Cooling air from a fan has to be kept between the fins of a drone engine's left cylinder instead of escaping round them. Taking the crankshaft's axis as zero, x out to the left, y aft and z up, the fins fill x = 43 to 94, y = -16 to 60 and z = -34 to 46, and the head ends at x = 99; the fan's nozzle stops 3 mm ahead of y = -16.5 and moves relative to the engine. M4 threads wait at (35, 2) and (35, 42) on z = 46, and on x = 103 at y = 2 and 42, z = -20; a 16 mm plug cap comes out at y = 22, z = 0. The back of the barrel gets the least air, the heads run at about 215 °C, and 60 are needed a year.

Air takes the easiest way, so the top and the outer side are closed. A roof lies on the fins' tips at z = 46, and an outer wall at x = 103 stands 4 mm off the head. The innermost fin, a full plate at x = 43, closes the inner side, and the underside stays open.

Left alone, the air would blow straight out at the back and leave the rear of the barrel hot. A flap hangs from the roof 2.5 mm behind the fins and covers their upper 38 mm, so that air turns down behind the barrel and leaves through the lower half.

All three faces come from one laser-cut sheet of 0.91 mm 5052 with two bends, light and cheap without a tool. Four 4.5 mm holes meet the engine's threads, so the jacket shakes with the engine and doesn't rub. A 19 mm hole leaves the plug's cap 1.5 mm all round.

CAD program (CadQuery, mm):

```python
"""Left cylinder jacket. Lies on the fins' tips and keeps the air between them. Drawn about the crank's axis."""

import cadquery as cq

CLEARANCE = {2.5: 2.9, 3: 3.4, 4: 4.5, 5: 5.5, 6: 6.6}  # ISO 273, medium
COWL_T = 0.91
BEND_R = 1.5
CYLINDER_Y = 22
FIN_Z = (-34, 46)
JACKET_X, JACKET_Y, JACKET_FLAP_X, JACKET_FLAP = (30, 103), (-16.5, 60), (42, 100), 38  # the flap turns the air down behind the barrel
JACKET_ROOF_SCREWS, JACKET_SIDE_SCREWS, PLUG_HOLE = [(35, y) for y in (2, 42)], [(y, -20) for y in (2, 42)], 19


def bent_section(workplane, start, corner, top, low):
    """The section of a bent sheet: level from start to the corner, then down, with its thickness outside that path."""
    outer_r = BEND_R + COWL_T
    return (
        workplane.moveTo(start, top)
        .lineTo(corner - BEND_R, top)
        .tangentArcPoint((BEND_R, -BEND_R))
        .lineTo(corner, low)
        .lineTo(corner + COWL_T, low)
        .lineTo(corner + COWL_T, top - BEND_R)
        .tangentArcPoint((-outer_r, outer_r))
        .lineTo(start, top + COWL_T)
        .close()
    )


(x0, x1), (y0, y1), (low, top), back = JACKET_X, JACKET_Y, FIN_Z, JACKET_Y[1] + BEND_R + 1

jacket = bent_section(cq.Workplane("XZ", origin=(0, y0, 0)), x0, x1, top, low).extrude(-(y1 - y0))
flap = bent_section(cq.Workplane("YZ", origin=(JACKET_FLAP_X[0], 0, 0)), y1 - 1, back, top, top - JACKET_FLAP).extrude(
    JACKET_FLAP_X[1] - JACKET_FLAP_X[0]
)

roof = cq.Workplane("XY", origin=(0, 0, top))
wall = cq.Workplane("YZ", origin=(x1, 0, 0))
roof_holes = roof.pushPoints(JACKET_ROOF_SCREWS).circle(CLEARANCE[4] / 2).extrude(COWL_T)
side_holes = wall.pushPoints(JACKET_SIDE_SCREWS).circle(CLEARANCE[4] / 2).extrude(COWL_T)
plug_hole = wall.moveTo(CYLINDER_Y, 0).circle(PLUG_HOLE / 2).extrude(COWL_T)

result = jacket.union(flap).cut(roof_holes).cut(side_holes).cut(plug_hole)
```
